- Keeps spilled drinks out of the electronics under a serving robot's service hatch.
- Datum: centre of the hatch opening, 290 x 476 mm with 20 mm corners, long side along y.
- Below: a raised plastic rim round the opening, flat for 22 mm outward from its edge.
- Above: a flat metal hatch that overlaps the opening by 24 mm all round.
- Eight metal spigots, 8 mm across, stand up through the rim at x ±155, y ±85 and at x ±100, y ±248. The hatch is screwed down on them, which fixes its gap over the rim at 3.5 mm.
- It must stay in place when the hatch is off, and seal again after many openings.
- 5 to 40 °C, water, soup, detergent. 600 a year.

The gap is fixed at 3.5 mm, so thickness decides the seal. Foam 5 mm thick is squeezed by 30 %: enough to follow a formed plastic rim, and little enough to spring back after many openings. It is closed-cell, so soup does not soak through, and self-adhesive, so it stays on the rim.

The ring is cut in one piece on a steel-rule die. Strips laid round the opening would leave four joints for liquid to find.

Its inner edge follows the opening. The band is 20 mm wide, which keeps it on the 22 mm flat and wholly under the hatch. The outside comes to 330 x 516 mm with 40 mm corners.

The spigots pass through 9 mm holes on the band's middle line. That leaves 5.5 mm of foam on either side of each hole, so the seal runs on past the screws.

CAD program (CadQuery, mm):

```python
"""Hatch gasket. Closed-cell foam, which the hatch squeezes by 30%."""

import cadquery as cq

SIDES = (-1, 1)


def four(x, y):
    """The four corners of a pattern that is symmetric both ways."""
    return [(i * x, j * y) for j in SIDES for i in SIDES]


COVER_OPENING_W, COVER_OPENING_L, COVER_OPENING_R = 290, 476, 20  # the hatch opening: width, length and corner radius
GASKET_W = 20
GASKET_T = 5
HATCH_SCREWS = four((COVER_OPENING_W + GASKET_W) / 2, 85) + four(100, (COVER_OPENING_L + GASKET_W) / 2)
SPIGOT_HOLE = 9


def deck_cover_opening(grow=0):
    return (
        cq.Workplane("XY")
        .rect(COVER_OPENING_W + 2 * grow, COVER_OPENING_L + 2 * grow)
        .extrude(GASKET_T)
        .edges("|Z")
        .fillet(COVER_OPENING_R + grow)
    )


gasket = (
    deck_cover_opening(GASKET_W)
    .cut(deck_cover_opening())
    .cut(cq.Workplane("XY").pushPoints(HATCH_SCREWS).circle(SPIGOT_HOLE / 2).extrude(GASKET_T))
)

result = gasket
```
